The sliding leg of a floor lock carries a foot at its lower end and is pushed down by a pedal's pivot bolt. Heights are from the leg's lower end.

- Guide: a fixed tube with a 25.8 mm bore. Its mouth is at 53 mm when the lock is set and at 33 mm when the foot is up.
- Pivot bolt: 8 mm, left to right, at 24 mm.
- With the foot up, a 12 mm sleeve, held down by a spring in slots in the guide, crosses it from left to right with its centre at 75 mm. A flat spring seat lies on it at 81 mm, and the leg must stop there.
- A return spring of 17 mm outside diameter runs inside. Its lower hook is drawn to the bolt from below during assembly.
- The foot is held by an M5 cross screw, fore and aft, at 6 mm.
- Load from the bolt: 1,340 N down and 1,430 N backward.
- Indoors, greased, mopped floors; 20,000 a year.

Drawn S235 tube of 25.4 mm slides in the guide with 0.4 mm of play. A 3 mm wall leaves a 19.4 mm bore for the return spring, open at the bottom so that the hook can be reached. The open ends also let the plating bath drain.

The leg is 81 mm long, so its top meets the spring seat exactly when the foot is up. To get there it has to pass the sleeve, which calls for a fork: a slot 13 mm wide and 13 mm deep, with a round bottom that stays 1 mm below the sleeve.

Two cross holes follow, 8.2 mm for the bolt and 5.5 mm for the screw, drilled at right angles in a jig.

The backward force bends the leg at the guide's mouth, 29 mm above the bolt: 1,430 x 29 / 1,061 = 39 MPa. The fork is weaker: 1,430 x 29 / 28 = 1,480 N on one prong's tip could bring it near yield, to be tested.

The part in OpenSCAD (millimetres):

```openscad
// Inner tube.

$fn = 96;

UPPER_Z = 106;
LOWER_Z = 35;
STROKE = 20; // the leg's travel between lock set and foot up
BOLT_HOLE = 8.2;
SLOT_W = 13;
LEG_D = 25.4;
LEG_WALL = 3;
FORK_DEPTH = 13; // with the foot up, the fork passes the sleeve and stops on the spring seat
SLEEVE_D = 12;
DISC_T = 4;
DISC_Z = 5;
BOSS_H = 2;
SCREW_Z = 6;
SCREW_HOLE = 5.5;
LEG_Z = DISC_Z + DISC_T + BOSS_H;
SEAT_Z = UPPER_Z + SLEEVE_D / 2;
LEG_L = SEAT_Z - STROKE - LEG_Z;

module tube(d, wall, length) {
    linear_extrude(length)
        difference() {
            circle(d = d);
            circle(d = d - 2 * wall);
        }
}

module fork_and_bolt() {
    rotate([90, 0, 0])
        linear_extrude(2 * LEG_D, center = true) {
            hull()
                for (side = [-1, 1])
                    translate([0, LEG_L + side * (FORK_DEPTH - SLOT_W / 2)])
                        circle(d = SLOT_W);
            translate([0, LOWER_Z - LEG_Z])
                circle(d = BOLT_HOLE);
        }
}

module screw() {
    translate([0, 0, SCREW_Z])
        rotate([0, 90, 0])
            cylinder(d = SCREW_HOLE, h = 2 * LEG_D, center = true);
}

difference() {
    tube(LEG_D, LEG_WALL, LEG_L);
    fork_and_bolt();
    screw();
}
```
